One flexible piece is to close a tap's outlet and also keep the liquid away from the spring and stem above. Depths are from the shelf that carries it.

- Shelf: inside a 19 mm bore, with a 16.4 mm hole. A clamp ring stops 1.6 mm above it.
- A fixed sleeve, 14.5 mm outside, hangs from the clamp ring to 6 mm below the shelf.
- Chamber below: 16.4 mm wide, 16.2 mm at 8 mm down.
- Seat: a 45° cone ending in an 8.4 mm hole, 20 mm down.
- Stem: 4.6 mm neck and a 6.8 mm knob, 2.8 mm long, its shoulder 16 mm down when shut. It rises 4.05 mm.
- Closing force 20 N; tight at 10 kPa. It should take little of the spring's force.
- Water, buffers, ethanol, 121 °C steam. 20,000 a year.

Closing, sealing the stem and moving 4 mm without a sliding joint call for a rolling cup in silicone, which also bears the steam.

The rim is 2 mm thick and clamped to 1.6 mm, a 20 % squeeze. From it a 0.7 mm wall hangs between sleeve and chamber, then turns up to the plug through a fold of 1.7 mm radius. As the stem rises the fold rolls instead of stretching; I estimate 0.6 N/mm, or 2.4 N at full lift.

The plug is 10.8 mm across with a 45° cone to match the seat. It is made 0.5 mm long, so it is pressed into the seat before the stem reaches its shut position. Its pocket copies the knob, over which it snaps.

It is moulded from liquid silicone, parted and gated at the rim, away from the cone. The rubber stretches enough to strip off the core's knob. Below the fold, though, the neck is 7.4 mm across and the plug 10.8 mm, so a one-piece cavity would lock behind the plug. Two slides must form the outside from the rim down to the plug's straight side; a fixed insert forms the cone, so no parting line crosses it. The core is in two parts: a tube that forms the inside of wall and fold, and a pin through it that carries the knob. The tube is drawn first, so that the fold can give the 1.1 mm that the slides need to pass under it. The cup is stripped off the pin only once the slides are open: shut, they leave 0.3 mm a side round the knob, and the neck's wall is 1.4 mm thick.

The model, in CadQuery:

```python
"""Seat cup. Rim, wall with a rolling fold, and conical plug, drawn with the squeeze of rim and seat. Z points up, and Z = 0 lies 8 mm below the shelf."""

import math
import cadquery as cq

SLEEVE_R = 7.25
CHAMBER_R = 8.2
SHELF_Z = 8
SHELF_R = 9.5
SEAT_Z = -12
SEAT_R = 4.2
SEAT_ANGLE = 45
CUP_WALL, CUP_RIM, FOLD_Z, FOLD_R, PLUG_R, PLUG_NECK, PLUG_TOP = 0.7, 2, -4.6, 1.7, 5.4, 3.7, -0.5
SEAT_SQUEEZE = 0.5
SHANK_R = 2.3
KNOB_R = 3.4
KNOB_Z = -8
KNOB_L = 2.8
FIT = 0.1  # play a side between the rim and its bore
KNOB = [(SHANK_R, KNOB_Z), (KNOB_R, KNOB_Z - 0.1, 0.3), (KNOB_R, KNOB_Z - KNOB_L / 2), (KNOB_R - KNOB_L / 2, KNOB_Z - KNOB_L), (0, KNOB_Z - KNOB_L)]


def tan(angle):
    return math.tan(math.radians(angle))


def outline(*corners):
    """Revolves a polygon about Z; a third number rounds that corner."""
    shape = cq.Sketch().polygon([corner[:2] for corner in (*corners, corners[0])])
    for x, y, radius in (corner for corner in corners if any(corner[2:])):
        shape = shape.vertices(cq.selectors.NearestToPointSelector((x, y, 0))).fillet(radius).reset()
    return cq.Workplane("XZ").placeSketch(shape).revolve()


middle, rim, seat = SLEEVE_R + CUP_WALL / 2, SHELF_R - FIT, SEAT_Z - SEAT_SQUEEZE

fold = cq.Wire.makePolygon([
    cq.Vector(middle, 0, SHELF_Z),
    cq.Vector(middle - 0.15, 0, FOLD_Z),
    cq.Vector(PLUG_NECK - CUP_WALL, 0, PLUG_TOP - CUP_WALL / 2),
]).fillet(FOLD_R)
wall = cq.Workplane("XZ").add(fold).toPending().offset2D(CUP_WALL / 2).revolve()

cup = (
    wall
    .union(outline((SLEEVE_R, SHELF_Z), (rim, SHELF_Z), (rim, SHELF_Z + CUP_RIM, 0.4), (CHAMBER_R, SHELF_Z + CUP_RIM, 0.4)))
    .union(outline((SHANK_R, PLUG_TOP), (PLUG_NECK, PLUG_TOP, 0.3), (PLUG_NECK, FOLD_Z, 3), (PLUG_R, KNOB_Z, 3),
                   (PLUG_R, seat + (PLUG_R - SEAT_R) / tan(SEAT_ANGLE)), (SEAT_R - 0.5 * tan(SEAT_ANGLE), seat - 0.5, 0.8), (0, seat - 0.5), *KNOB[::-1]))
)

result = cup
```
